Dirty water and air enter a removable HDPE tank through this part, under 0.18 bar of vacuum. The tank is lowered into the machine and lifted out by hand, and the joint must close and open by that alone.

Datum is the outside of the tank's upright wall, 9 mm thick, at the inlet's centre. As the tank is lifted out, this wall passes the open lid, which stands 20 mm outside it. Outside, a fixed spout carries a soft sponge ring, 42 mm inside and 66 mm outside, 20 mm thick when free and 14 when fitted. The spout's angle can follow yours. Inside, a strainer basket with a slotted collar, bore 45.8 mm and 14 mm deep, pushes on by hand. The hose has 38 mm bore. The part may be welded to the tank. Detergent and grit pass through. 1,500 a year.

An upright face would drag along the compressed ring for its whole height. So the outer face leans by 8°, thicker at the top: it closes on the ring as the tank goes down. Lifting by 6 / sin 8° = 43 mm gives back the ring's 6 mm of squeeze, and the rest of the way is free.

The face is 68 mm across, 1 mm larger all round than the ring, and stands 11 mm out at its centre. The bore is 40 mm, wider than the hose's 38, so the part doesn't throttle the flow.

A 46 mm spigot reaches 24 mm in from the wall's outside. It passes the 9 mm wall and leaves 15 mm for the basket's collar, which grips by 0.2 mm.

HDPE is what welds to the tank. The part is turned from thick pipe, which gives a round flange for spin welding, and the leaning face is then milled in tilted jaws. The welder must stop with the thick side up.

CAD program (build123d, mm):

```python
"""Hose socket. z = 0 is the outside of the tank's wall; z points out of the tank and x points up."""

from build123d import *

WEDGE_D = 68
WEDGE_LEAN = 8
WEDGE_HIGH = 11
WEDGE = Pos(0, 0, WEDGE_HIGH) * Rot(0, -WEDGE_LEAN, 0)
SOCKET_D = 46


def outline(points, r=0):
    with BuildSketch() as sketch:
        turn = sum(a[0] * b[1] - a[1] * b[0] for a, b in zip(points, points[1:] + points[:1]))
        Polygon(*(points if turn > 0 else points[::-1]), align=None)
        if r:
            fillet(sketch.vertices(), r)
    return sketch.sketch


def turned(*profile):
    """A round piece about z from its profile of (diameter, z)."""
    with BuildPart() as piece:
        revolve(Plane.XZ * outline([(d / 2, z) for d, z in profile]), Axis.Z)
    return piece.part


SOCKET = [(40, -24), (SOCKET_D - 1, -24), (SOCKET_D, -23), (SOCKET_D, 0), (WEDGE_D, 0), (WEDGE_D, 16), (40, 16)]  # as turned; it passes the open lid by 4

blank = turned(*SOCKET)
with BuildPart() as socket:
    add(blank)
    split(bisect_by=Plane(WEDGE), keep=Keep.BOTTOM)

result = socket.part
```
